The sliding bumper round our feeding robot needs its left flank, the piece between a high front rail and a low rear one.

The datum is the floor under the mixer: x left, y rearward, z up. Both neighbours are 30 × 50 mm box tube, 50 mm upright. The front rail runs level at z = 657 and sweeps back at 25° to the x axis; its rear face crosses x = 860 at y = -1057, and the new piece meets it with its centre at z = 655.5. The rear rail runs level along x = 860, z = 510, from y = -58. Above, the dosing housing's lower edge lies at z = 705 in front and falls to z = 645 at y = -115. A plastic wear strip goes on the outer face, on four tapping screws ST4.8, 230, 450, 670 and 890 mm from the front end.

Someone will stand on it: 100 kg anywhere along it bends it upright by up to 600 N m. Dung, wash water and scraping. 300 a year, hot-dip galvanised with the whole frame.

Using the neighbours' section, 30 × 50 mm with a 2 mm wall, lets all three tubes meet within 3 mm of flush and weld all round. The piece falls 145.5 mm over 999 mm, or 8.3°, and is 1,010 mm long.

It is sawn from S235 tube. The front cut is a compound one, 25.2° off square on the top and 8.3° on the sides, to lie on the swept rail's face; a saw turned by 25.2° is tilted by 7.5°. The rear cut takes half the fall, 4.1°, so that the two sections match at the knee. The top starts at about z = 681, some 24 mm lower than the housing's edge in front, and falls faster than that edge does.

The weakest section, at the zinc vent near the front end, has about 3,030 mm³. A person's 600 N m there gives 198 MPa, under the 235 MPa yield.

Four 4 mm pilot holes go through the outer wall only. An 11 mm hole underneath, 25 mm from the front end, lets zinc in and out where the tube is welded shut; the rear end opens into the next rail.

CAD program (CadQuery, mm):

```python
"""Ramp rail, drawn along x from the middle of its front end, with its outer face toward -y and its top toward +z. In place, x points rearward and 8.3 degrees down."""

import math
import cadquery as cq

PILOT = 4  # for tapping screws ST4.8 in sheet


def cos(angle):
    return math.cos(math.radians(angle))


def tan(angle):
    return math.tan(math.radians(angle))


def spaced(first, last, count):
    return [first + (last - first) * i / (count - 1) for i in range(count)]


def box_tube(w, h, wall, length, start=(0, 0), end=(0, 0)):
    """Box tube along x from 0 to length, w along y; start and end: the angles of each saw cut off square, seen along z and along y."""
    corner = 2 * wall
    spare = w + h

    def bar(radius):
        return (
            cq.Workplane("YZ", origin=(-spare, 0, 0))
            .rect(w - 2 * corner, h - 2 * corner)
            .offset2D(radius)
            .extrude(length + 2 * spare)
        )

    def offcut(x, normal):
        return (
            cq.Workplane(cq.Plane(origin=(x, 0, 0), normal=normal))
            .rect(4 * spare, 4 * spare)
            .extrude(2 * spare)
        )

    return (
        bar(corner)
        .cut(bar(corner - wall))
        .cut(offcut(0, (-1, tan(start[0]), tan(start[1]))))
        .cut(offcut(length, (1, -tan(end[0]), -tan(end[1]))))
    )


RAIL = (30, 50, 2)
HOOP_TUBE = 30
HOOP_X = 263
HOOP_Y = -1377
UPRIGHT_Y = HOOP_Y + HOOP_TUBE
RING_RAIL_Z = 510
HIGH_RAIL_Z = 657
LEFT_RAIL_X = 860
LEFT_KNEE_Y = -58
LEFT_SWEEP = 25
RAIL_ROOT = HOOP_X + HOOP_TUBE / 2
LEFT_POST_Y = UPRIGHT_Y + 2 + (LEFT_RAIL_X - RAIL_ROOT) * tan(LEFT_SWEEP)
RAMP_START = LEFT_POST_Y + RAIL[0] / 2 / cos(LEFT_SWEEP)
RAMP_Z = HIGH_RAIL_Z - 1.5
RAMP_FALL = math.degrees(math.atan2(RAMP_Z - RING_RAIL_Z, LEFT_KNEE_Y - RAMP_START))
RAMP_L = (LEFT_KNEE_Y - RAMP_START) / cos(RAMP_FALL)
RAMP_MITRE = math.degrees(math.atan(tan(LEFT_SWEEP) / cos(RAMP_FALL)))
STRIP_HOLES = spaced(230, 890, 4)
VENT, VENT_IN = 11, 25  # for galvanising: the hole, and its distance from an end that is welded shut

strip_holes = (
    cq.Workplane("XZ", origin=(0, -RAIL[0] / 2, 0))
    .pushPoints([(x, 0) for x in STRIP_HOLES])
    .circle(PILOT / 2)
    .extrude(5, both=True)
)
vent = (
    cq.Workplane("XY", origin=(VENT_IN, 0, -RAIL[1] / 2))
    .circle(VENT / 2)
    .extrude(5, both=True)
)

result = (
    box_tube(*RAIL, RAMP_L, (-RAMP_MITRE, -RAMP_FALL), (0, -RAMP_FALL / 2))
    .cut(strip_holes)
    .cut(vent)
)
```
